Staff stand behind a cleaning robot to set it up or steer it by hand. This cover closes the rear half of its top and carries the controls. Heights are from the floor, distances from the drive axle.

- Controls: an 8 inch screen (210 x 140 mm), joystick, stop button and power button, all on 22 mm barrels.
- Fixed to two ledges 1,085 mm high, with M5 threads 200 mm either side of the middle, 45 mm ahead and 70 mm behind.
- In front, a lid's hinge line is 186 mm ahead and 1,199 mm high. Its two hinges are 60 mm wide, 75 mm either side.
- A fan beneath reaches 1,171 mm high, as far back as 72 mm ahead.
- Side covers leave 238 mm either side in front, 251 mm at the rear. Their top edges fall from 1,179 mm high, 140 mm ahead, to 1,083 mm, 50 mm behind. The rear cover's edge is 208 mm behind, 1,054 mm high, and its sides rise forward to 1,062 mm where they meet the side covers.
- Splashes; 1,500 a year.

The high hinge in front and the low rear cover already suggest a slope, and it suits someone standing behind. It falls about 21 degrees toward the user and passes some 7 mm over the fan.

PC-ABS is moulded with 3 mm walls in a tool that opens straight up. The control holes, 22.5 mm, would come out slanted that way, so they are drilled afterwards, square to the slope. The screen sits in the middle, with the three hand controls in a row behind it, nearest the user.

Four drafted wells reach down to the ledges, so the screw heads are sunk and no brackets are needed. The front ones are about 73 mm deep and need a long key. Two notches in the front edge clear the hinges. Inside corners are rounded 1.5 mm.

Against splashes, the lower edges follow the covers around them. Side walls that ran on straight would end 22 mm above the side covers at 50 mm behind the axle, and about 37 mm above the rear cover just behind them. So from 73 mm ahead of the axle backward they reach up to 35 mm lower, to 2 mm above those covers. A plain back edge would stand 6 mm above the rear cover's in the middle. It has a lip turned down 4 mm as far as 120 mm either side of the middle, which runs out to nothing at 155 mm and leaves 2 mm there too. The lip's inside corner, 141 degrees, is left plain.

The right wall closes the way by which the joystick's cable would come in behind the axle. The wiring's designer is asked to lead it in under the wall ahead of the axle, where at least 25 mm are free above the ledge, and then back inside the wall.

CAD program (CadQuery, mm):

```python
"""Console."""

import math
import cadquery as cq

CLEAR = {3: 3.4, 4: 4.5, 5: 5.5, 6: 6.6, 8: 9, 10: 11}  # clearance holes, ISO 273 medium


def between(rows, at, column=1):
    """The value at a place between two rows of a table."""
    k = max(1, min(len(rows) - 1, sum(row[0] <= at for row in rows)))
    a, b = rows[k - 1], rows[k]
    return a[column] + (b[column] - a[column]) * (at - a[0]) / (b[0] - a[0])


WALL = 3
FLANK_RIM = [(-760, 212.5), (110, 251), (300, 251)]  # y, x of the flank's inner edge
TOP = [(-742, 1092, 1), (-722, 1112, 1), (-590, 1143, 1), (-560, 1149, 8), (-360, 1182, 8), (-340, 1185, 1), (-140, 1207, 1), (196, 1079, 1), (215, 1058, 1)]
TOP_LIP = [(-720, 1097), (-690, 1093), (-430, 1138), (-160, 1176), (-73, 1147), (52, 1084), (63, 1076), (69, 1063.5), (209, 1056)]  # y, z; from y = -73 on, 2 mm above the side and rear covers
TOP_FLAT, TOP_CROWN, LID_Y = 122, 14, -186
LID_HINGE_X = 75
CONSOLE_SCREWS, LEDGE_Z = [(-200, -45), (-200, 70), (200, -45), (200, 70)], 1085
HINGE_W = 60
CUP_D = 13
JOYSTICK, STOP_BUTTON, POWER_BUTTON, SCREEN = (-178, 168), (70, 155), (-40, 160), (0, 20)
PANEL_HOLE = 22.5  # IEC 60947-5-1 panel hole for 22 mm controls


def rim(y):
    return between(FLANK_RIM, min(y, 110))


def beside(points, by):
    """The line that runs at that distance on the left of the points."""
    spots = [cq.Vector(p[0], p[1], 0) for p in points]
    ways = [(b - a).normalized() for a, b in zip(spots, spots[1:])]
    normals = [cq.Vector(-way.y, way.x, 0) for way in ways]
    moved = []
    for p, a, b in zip(spots, [normals[0], *normals], [*normals, normals[-1]]):
        q = p + (a + b) * (by / (1 + a.dot(b)))
        moved.append((q.x, q.y))
    return moved


def wells(centres, seat, mouth, inset):
    """Drafted screw wells whose floors lie on the seat."""
    floor = seat + WALL - inset
    radius, height = CUP_D / 2 + inset, mouth - floor
    well = cq.Solid.makeCone(radius, radius + height * math.tan(math.radians(1)), height)
    return cq.Workplane("XY").pushPoints(centres).eachpoint(lambda loc: well.moved(loc), True).translate((0, 0, floor))


def top_form(inset):
    sections = []
    for (y, z), (_, _, step) in zip(beside(TOP, -inset), TOP):
        edge = rim(y) - 3 - inset
        half = [(edge + 6, z - 130), (edge, z - TOP_CROWN - step / 2 - 3), (edge - 4, z - TOP_CROWN - step / 2), (TOP_FLAT + 6, z - step), (TOP_FLAT, z)]
        points = [*half, *[(-u, v) for u, v in reversed(half)]]
        sections.append(cq.Wire.makePolygon([cq.Vector(u, y, v) for u, v in points], close=True))
    return cq.Workplane(obj=cq.Solid.makeLoft(sections, True))


def top_trim(y0, y1):
    """All above the lower edge. Its back leans 3 degrees, for draft."""
    lip = [(y0, between(TOP_LIP, y0)), *[p for p in TOP_LIP if y0 < p[0] < y1], (y1, between(TOP_LIP, y1))]
    return cq.Workplane("YZ").polyline([*lip, (y1 - 13, 1300), (y0, 1300)]).close().extrude(300, both=True)


def back_lip():
    """Turned down toward the rear cover. Its top lies within the wall, and the trim cuts it to size."""
    return (
        cq.Workplane("YZ")
        .polyline([(206.3, 1050), (215, 1050), (215, 1075), (205, 1075)])
        .close()
        .extrude(200, both=True)
        .intersect(top_form(WALL / 2))
    )


def console_form(inset):
    return top_form(inset).cut(wells(CONSOLE_SCREWS, LEDGE_Z, 1220, inset))


def wall_corner(edge):
    """The inside corners between the top and the flanks."""
    return all(abs(abs(v.X) - (rim(v.Y) - 3 - WALL)) < 0.1 for v in edge.Vertices())


def well_root(edge):
    """The corners in which the backs of screw wells join the wall."""
    return any(
        all(CUP_D / 2 + WALL / 2 < math.hypot(v.X - x, v.Y - y) < CUP_D and v.Z > LEDGE_Z + 5 for v in edge.Vertices())
        for x, y in CONSOLE_SCREWS
    )


def on_console(x, y):
    """The console's outer face at a place on it."""
    def height(x, y):
        crown = [(0, 0), (TOP_FLAT, 0), (TOP_FLAT + 6, 1), (rim(y) - 7, TOP_CROWN + 0.5)]
        return cq.Vector(x, y, between(TOP, y) - between(crown, abs(x)))

    across, along = height(x + 1, y) - height(x - 1, y), height(x, y + 1) - height(x, y - 1)
    return cq.Plane(origin=height(x, y), xDir=across, normal=across.cross(along))


def moulded_console():
    # oversize, and trimmed once its corners are rounded
    block = cq.Workplane("XY", origin=(0, LID_Y - 20, 1020)).box(600, 211 - (LID_Y - 20), 280, centered=(True, False, False))
    hinges = (
        cq.Workplane("XY", origin=(0, LID_Y, 1150))
        .pushPoints([(-LID_HINGE_X, 0), (LID_HINGE_X, 0)])
        .rect(HINGE_W + 3, 16)
        .extrude(100)
        .edges("|Z")
        .fillet(2)
    )
    screws = cq.Workplane("XY", origin=(0, 0, LEDGE_Z - 1)).pushPoints(CONSOLE_SCREWS).circle(CLEAR[5] / 2).extrude(6)
    cover = console_form(0).intersect(block).cut(console_form(WALL)).cut(hinges).cut(screws)
    cover = cover.edges().filter(lambda e: wall_corner(e) or well_root(e)).fillet(WALL / 2)
    trim = top_trim(LID_Y + 2, 209).union(wells(CONSOLE_SCREWS[::2], LEDGE_Z, 1145, 2 * WALL))  # only the front wells reach below the trim
    return cover.union(back_lip()).intersect(trim)


console = moulded_console()
for place in (JOYSTICK, STOP_BUTTON, POWER_BUTTON, SCREEN):
    console = console.cut(cq.Workplane(on_console(*place)).workplane(offset=-6).circle(PANEL_HOLE / 2).extrude(8))

result = console
```
